Each of a relay's two thyristor chips needs a conductor from its top face to the opposite land, for alternate half cycles of a 35 A load; 100,000 are needed a year. Measured from the chip's centre and top face, the chip is 8.9 mm square, the opposite land lies 6.2 to 10.1 mm out and 0.4 mm down, and the chip's own land, at mains voltage to the conductor, ends 4.7 mm out at the same depth. A gate lead's foot in the chip's corner comes within 2.5 mm of the centre line on one side, another lead crosses one of the chips 2.3 mm up and 0.8 to 2.3 mm out, and the whole stage is soldered in one jig, covered with gel to 3.2 mm up, and warms and cools as the heaters switch every few seconds.

Half cycles of a 35 A load come to 35 / √2 = 25 A rms in each strap. Copper strip of 5.5 x 0.6 mm gives 3.3 mm², and over its 14.5 mm length it loses only 25² x 0.0172 x 0.0145 / 3.3 = 0.05 W. A progressive die notches and arches it.

A flat foot covers the chip's top for about 6.4 mm. It is set 1 mm off the chip's centre line, which leaves 0.7 mm to the gate lead's foot, and it stays flat until it has passed under the crossing lead.

Then the strap rises 1.0 mm and clears the edge of the chip's own land by 1.4 mm. A strap that ran level off the chip would come within 0.4 mm of that land, at mains voltage. The arch can also flex a little as the parts warm and cool. The second foot lies 0.4 mm lower, flat on the opposite land.

The model, in CadQuery:

```python
"""Bridge strap.

Y runs toward the opposite land, from 2.7 mm out from the chip's centre; Z runs up from the chip's top face.
X = 0 is the strap's own centre line, 1 mm off the chip's.
"""

import math

import cadquery as cq

CHIP_T = 0.4
STRAP_W = 5.5
STRAP_T = 0.6
STRAP_R = 0.5
STRAP = [(-6.4, 0), (0.3, 0), (1.3, 1), (3.1, 1), (4.1 + CHIP_T, -CHIP_T), (7.1, -CHIP_T)]

# Every bend is 45 degrees, so the corners of both sides shift by the same amount
miter = STRAP_T / 2 * math.tan(math.radians(45 / 2))
shifts = [0, -miter, -miter, miter, miter, 0]
top = [(y + s, z + STRAP_T) for (y, z), s in zip(STRAP, shifts)]
bottom = [(y - s, z) for (y, z), s in zip(STRAP, shifts)]

strip = (
    cq.Workplane("YZ")
    .polyline(top + bottom[::-1])
    .close()
    .extrude(STRAP_W / 2, both=True)
)

# Inside and outside of each bend
inner = [top[1], bottom[2], bottom[3], top[4]]
outer = [bottom[1], top[2], top[3], bottom[4]]
for corners, radius in [(inner, STRAP_R), (outer, STRAP_R + STRAP_T)]:
    for y, z in corners:
        strip = strip.edges(cq.selectors.NearestToPointSelector((0, y, z))).fillet(radius)

result = strip
```
